Seven vertical shafts, 18 mm in diameter, rise through 24 mm holes in a laboratory analyzer's plastic deck. Two of the holes are in stirrer pans, which hang in the deck with their middles flush with its top; three are crossed by the open seams, 0.6 mm wide, between the deck's panels. The shafts turn and slide all day, and spilled water or serum must not run down the holes to the drives. With the deck's top face as datum, the lowest arm comes down to 4 mm above it; below, there is free room for at least 10 mm. Each hole needs a guard that can be lifted out for cleaning once the arm is off, 3,500 a year.

The ring is a small dam. It stands 3 mm above the deck, so a spill has to be that deep before it reaches the shaft, and the lowest arm still passes 1 mm over it.

The 19 mm bore leaves 0.5 mm all round the shaft: the collar is no bearing and must not rub. Its spigot, 23.8 mm in diameter and 8 mm long, drops into the hole with 0.2 mm of play and keeps the ring upright without glue or screws. A small bevel at its foot helps it in. A flange 28 mm across rests on the deck and covers the gap, and its bevelled rim sheds drops outward. Laid dry, it would let standing water creep under it. At the three holes on seams it would do worse: the 0.6 mm seam passes under the flange, and even a shallow spill would run through it and down outside the spigot. So every flange is bedded on a thin bead of silicone sealant, pressed down until it meets the deck, since any lift comes off the arm's 1 mm, and those seams are filled flush with the same from end to end. Filling them only near the holes wouldn't do, as they run on above the drives. At each cleaning a thin blade under the rim frees the ring, and the bead is peeled off and renewed. The seams are cut open to take a deck panel off, and filled again afterwards. The model shows the ring alone, without the sealant.

It is turned from ABS bar. Every face is round about one axis, so the lathe makes it complete, and no mould is needed.

CAD program (OpenSCAD, mm):

```openscad
// Deck collar.

$fn = 96;

// (radius, z)
profile = [
    [9.5, -8], [11.6, -8], [11.9, -7.5], [11.9, 0],
    [14, 0], [14, 1], [12, 3], [9.5, 3]
];

// The flange is bedded on a thin bead of silicone sealant, which isn't drawn
rotate_extrude()
    polygon(profile);
```
